- Two cables, 8.5 and 6 mm thick, are pulled out of a cabinet through an opening in its front wall. This part keeps them in their lane and off the cut edge.
- Wall: 2 mm steel. Heights are from the opening's lower edge.
- Inside, a rolled steel saddle carries the cables. It is 84 mm wide, its top is at 2 mm, and its bare front edge lies level with the wall's front face.
- The part is welded to that front face and coated with the wall.
- A cable may be tugged sideways with 100 N, at any angle.
- One per cabinet, 300 a year.

Whatever a cable is dragged across here should be round, so the part is bent from 12 mm round bar rather than cut from sheet. Two bends of 20 mm radius in one plane make a U. Its cross run covers the saddle's front edge, and its two legs are the horns. A cable tugged upward and sideways is dragged over the horns' tips too, where a square cut would leave sharp edges, so both tips are rounded to a 3 mm radius.

It is 84 mm wide overall, like the saddle, which leaves 60 mm between the horns: ample for both cables side by side, with room for them to wander as they pay out. The U is 46 mm high over the bar. With the cross run's top 1 mm above the saddle, the horns stand 35 mm over it.

A 100 N tug at a horn's tip, 40 mm from the cross run's axis, gives 4 Nm, or 24 MPa in S235 bar with a modulus of 170 mm³.

The part in CadQuery (millimetres):

```python
"""Cable horns. A round bar on the opening's lower edge. Both cables come up over the rolled saddle
and pay out between its two horns, so they never touch the cut edge. Drawn upside down: y runs down from the horns' tips,
with the opening's lower edge at y = 37 and the wall's front face at z = 6"""

import cadquery as cq

SADDLE_W = 84
HORN_D = 12
HORN_R = 20
HORN_H = 40
TIP_R = 3

half = (SADDLE_W - HORN_D) / 2
middle = (
    cq.Workplane("XY")
    .moveTo(-half, 0)
    .lineTo(-half, HORN_H - HORN_R)
    .tangentArcPoint((-half + HORN_R, HORN_H), relative=False)
    .lineTo(half - HORN_R, HORN_H)
    .tangentArcPoint((half, HORN_H - HORN_R), relative=False)
    .lineTo(half, 0)
    .wire()
)
horns = (
    cq.Workplane("XZ", origin=(-half, 0, 0))
    .circle(HORN_D / 2)
    .sweep(middle)
    .edges("<Y")
    .fillet(TIP_R)  # the horns' tips, which a tugged cable is dragged over
)

result = horns
```
